Between the two cones of a concrete mixer's drum we want a cylindrical middle that adds at least 40 L. The cones are of 2 mm steel sheet. Each ends in a circle 676 mm inside, and the two edges stand 121.2 mm apart, facing each other on one axis.

This is the lowest part of the drum when it is mixing, so much of a 1,230 N batch rests on it and rubs past it, 24 times a minute. Mixing blades bridge this zone without touching it. The finished mixer must go through a 750 mm opening, with room for knuckles. Wet, abrasive and alkaline inside; rain and knocks outside. Quantity: 1,500 a year.

The inside diameter follows the cones, 676 mm, so the wall is continuous and gives concrete no ledge to set on. A hoop 121 mm wide leaves 0.1 mm at each edge for fitting up. It holds π × 3.38² × 1.21 dm³ = 43 L.

I use 2 mm S235, the same as the cones, because equal edges butt-weld without burning one side. Outside, the hoop measures 680 mm, leaving 35 mm on each side in the opening.

It starts as a plain strip, about 121 × 2,130 mm, cut by laser and rolled to one radius. One lengthwise seam closes it, with a 0.5 mm gap for the weld. There are no holes or beads. The circular welds to the two cones hold it round, so the strip needs no stiffening of its own.

CAD program (CadQuery, mm):

```python
"""Band. Z is the drum's axis; z = 0 is the back of the drum's base, 226.9 mm behind the rear cone's wide edge."""

import math
import cadquery as cq

SHELL_T = 2
SEAM_GAP = 0.5
BAND_R = 338
BAND_FROM = 227
BAND_TO = 348

gap = math.degrees(SEAM_GAP / BAND_R)
piece = (
    cq.Workplane("XZ")
    .moveTo(BAND_R, BAND_FROM)
    .rect(SHELL_T, BAND_TO - BAND_FROM, centered=False)
    .revolve(360 - gap, (0, 0, 0), (0, 1, 0))
    .rotate((0, 0, 0), (0, 0, 1), gap / 2)
)

result = piece
```
